Levelling rods on a picking robot swing on hardened sleeves, 6.1 mm inside and 8 outside, and this part clamps each sleeve to its support and keeps the rod from sliding off; 900 a year. The supports differ: past a 14.4 mm sleeve there is either a 13 mm cheek with a nut 6.5 thick, a 12 mm plate with an M6 thread 13 deep behind it, or a post whose M6 thread runs from 10 to 28 mm deep, and past a 22.4 mm sleeve there is a plate threaded M6 from 4 to 16 mm deep. The rod's bushes have 15 mm flanges, and friction under about 6.7 kN must stop the sleeve from turning.

Four supports ask for one length if it can be found. At 36 mm the bolt reaches 21.6 past the short sleeve: through the nut, 9.6 into the thread behind the plate, and 11.6 into the post's. Past the long sleeve it has 9.6 mm of grip and stops short of the plate's far side. A thread of 13 mm covers all four.

For 6.7 kN an M6 needs about 8 N m, and the stress is 6.7 kN / 20 mm² = 330 MPa. It also presses on the narrow end of a hard sleeve, so the bolt is hardened 420 stainless.

The head is a 13 mm hexagon. It covers the sleeve's end and overlaps the bush's flange, so no washer is needed to hold the rod. The head is crowned, 7.5 high. I turn the bolt from hexagon bar; 900 a year do not pay for heading tools.

CAD program (FreeCAD, mm):

```python
"""Pivot bolt."""

import math

import FreeCAD as App
import Part
from FreeCAD import Vector

BOLT_AF = 13
BOLT_HEX = 4.5
BOLT_CROWN = 7.5
BOLT_CENTRE_D = 1.6
PIVOT_BOLT_L = 36
CROWN_EDGE = BOLT_AF * 0.6
CROWN_R = (CROWN_EDGE**2 + (BOLT_CROWN - BOLT_HEX) ** 2) / (2 * (BOLT_CROWN - BOLT_HEX))
length = PIVOT_BOLT_L

half_angle = math.asin(CROWN_EDGE / CROWN_R) / 2
crown_mid = Vector(CROWN_R * math.sin(half_angle), 0,
                   BOLT_CROWN - CROWN_R + CROWN_R * math.cos(half_angle))
crown = Part.Arc(Vector(0, 0, BOLT_CROWN), crown_mid, Vector(CROWN_EDGE, 0, BOLT_HEX)).toShape()
points = [(CROWN_EDGE, BOLT_HEX), (CROWN_EDGE, 0), (3, 0), (3, 0.7 - length), (2.3, -length),
          (BOLT_CENTRE_D / 2, -length), (0, BOLT_CENTRE_D / 2 - length), (0, BOLT_CROWN)]
outline = Part.makePolygon([Vector(x, 0, z) for x, z in points])
profile = Part.Face(Part.Wire([crown] + outline.Edges))
bolt = profile.revolve(Vector(0, 0, 0), Vector(0, 0, 1), 360)

corner_r = BOLT_AF / 2 / math.cos(math.radians(30))
reach = length + BOLT_CROWN
corners = [Vector(corner_r * math.cos(math.radians(60 * i)),
                  corner_r * math.sin(math.radians(60 * i)), -reach) for i in range(6)]
hexagon = Part.Face(Part.makePolygon(corners + [corners[0]]))
bolt = bolt.common(hexagon.extrude(Vector(0, 0, 2 * reach)))

result = bolt
Part.show(result)
```
